After winding, 24 stiff wire ends of Ø1.0 stand up from the rear of a stator, up to 1 mm out of place. A circuit board with 1.3 mm holes has to drop over all of them at once. Design the piece that lies between.

Datum: the plane on which it rests, just above the end turns, and the shaft axis; angles as seen from the rear. At every 30° two wires stand 37.7 mm out and 3.5 mm to either side. Four pegs of Ø1.4 stand at radius 40.4, at 0°, 90°, 180° and 270°.

Solder stubs of three phase leads come through the board at radius 31, at 104°, 118° and 132°. Two sensor leads run round under the piece at radius 31, must stay out of the bore, and leave at 78°, radius 29.6, laid in from the bore. One of them passes right beneath the stubs, which are bare and live on a 560 V bus. A wall beneath ends 1.9 mm below the datum.

Housing bore: Ø92. Heat: 144 °C. 3,000 a year.

Twenty-four funnels in a thin ring are a moulding job, and glass-filled PPS stays stiff at 144 °C.

The ring is 1.5 mm thick, Ø85 outside and Ø52 inside. Each funnel opens to 3.4 mm on the winding side and narrows to 1.2 mm. A wire may stand 1.2 mm off and still be caught, and it leaves the throat in line with the board's 1.3 mm hole.

Peg holes of Ø1.6 place the ring with 0.1 mm of play a side. Three pockets of Ø3.8 give the phase leads' solder stubs room. They are 1 mm deep from the board's side, over a closed floor of 0.5 mm. Holes right through would leave nothing but its own insulation between the sensor lead below and a bare stub at 560 V. The board's designer is asked to have the stubs trimmed to 0.8 mm before the board goes on, so that they end 0.2 mm above the floor.

Along the bore a rim, 1 mm wide, reaches 1.8 mm down, 0.1 mm short of the level of the wall below. It fences the sensor leads off from the rotor's side. At 78° a notch 10 mm wide breaks rim and ring open toward the bore, so those leads are laid in and not threaded.

CAD program (CadQuery, mm):

```python
"""Wire guide. Lies between the end turns and the connection ring. Its funnels gather the 24 wire ends, and its rim keeps the sensor's leads off the rotor.

z = 0 is the plane on which it rests, and z runs toward the connection ring, which is the circuit board. The angles of teeth, feeds and sensor exit are listed as seen from the shaft end; the program mirrors them (-x, 180 - angle) to the view from the rear."""

import math
import cadquery as cq

SLOTS = 12
PEGS = 4
COIL_ENDS = [(37.7, -3.5), (37.7, 3.5)]
GUIDE = (52, 85, 1.5)  # bore, outside, thickness
GUIDE_RIM = (1, 1.8)  # width, height
FUNNEL = (1.2, 3.4)  # throat, mouth
BOARD_PEG = (40.4, 1.4, 3)  # radius, diameter, height
FEED_POCKET = (3.8, 1)  # diameter, depth from the board's side; the floor parts the live stubs from the sensor's lead
FEED_R = 31
FEED_ANGLES = {"U": 76, "V": 62, "W": 48}  # the sequence U, V, W turns the shaft clockwise, seen from its end: IEC 60034-8
SENSOR_EXIT = (29.6, 102)  # radius and angle at which its leads pass the connection ring, 5.5 mm from any copper
SENSOR_NOTCH = (5, 10)  # its width in the connection ring, and in the wire guide


def polar(r, degrees):
    return (r * math.cos(math.radians(degrees)), r * math.sin(math.radians(degrees)))


TOOTH_ANGLES = [360 * (k - 1) / SLOTS for k in range(SLOTS)]
PEG_ANGLES = [360 * k / PEGS for k in range(PEGS)]


def on_tooth(k, u, v):
    c, s = polar(1, TOOTH_ANGLES[k])
    return (u * c - v * s, u * s + v * c)


COIL_PADS = [[(-x, y) for x, y in (on_tooth(k, *end) for end in COIL_ENDS)] for k in range(SLOTS)]
FEED_PADS = {phase: polar(FEED_R, 180 - angle) for phase, angle in FEED_ANGLES.items()}
PEG_PLAY = 0.2


def sensor_notch(width, height):
    """Open toward the bore, so that the sensor's leads are laid in."""
    return (
        cq.Workplane("XY")
        .box(10, width, height)
        .edges("|Z")
        .fillet(1)
        .translate((SENSOR_EXIT[0] + 1.5 - 10 / 2, 0, 0))
        .rotate((0, 0, 0), (0, 0, 1), 180 - SENSOR_EXIT[1])
    )


(bore, outside, thickness), (rim_w, rim_h), (throat, mouth) = GUIDE, GUIDE_RIM, FUNNEL
rim_fillet = 0.4

top = cq.Workplane("XY", origin=(0, 0, thickness))
underside = cq.Workplane(cq.Plane(origin=(0, 0, 0), xDir=(1, 0, 0), normal=(0, 0, -1)))  # its y runs along -y

guide = (
    cq.Workplane("XZ")
    .moveTo(bore / 2, -rim_h)
    .lineTo(bore / 2 + rim_w, -rim_h)
    .lineTo(bore / 2 + rim_w, -rim_fillet)
    .tangentArcPoint((rim_fillet, rim_fillet))
    .lineTo(outside / 2, 0)
    .lineTo(outside / 2, thickness)
    .lineTo(bore / 2, thickness)
    .close()
    .revolve(360, (0, 0, 0), (0, 1, 0))
    .cut(sensor_notch(SENSOR_NOTCH[1], 2 * (thickness + rim_h)))
)
guide = (
    guide.copyWorkplane(underside)
    .pushPoints([(x, -y) for pads in COIL_PADS for x, y in pads])
    .cskHole(throat, mouth, 90)
)
guide = (
    guide.copyWorkplane(top)
    .pushPoints([polar(BOARD_PEG[0], a) for a in PEG_ANGLES])
    .hole(BOARD_PEG[1] + PEG_PLAY)
)
guide = (
    guide.copyWorkplane(top)
    .pushPoints(list(FEED_PADS.values()))
    .circle(FEED_POCKET[0] / 2)
    .cutBlind(-FEED_POCKET[1])
)

result = guide
```
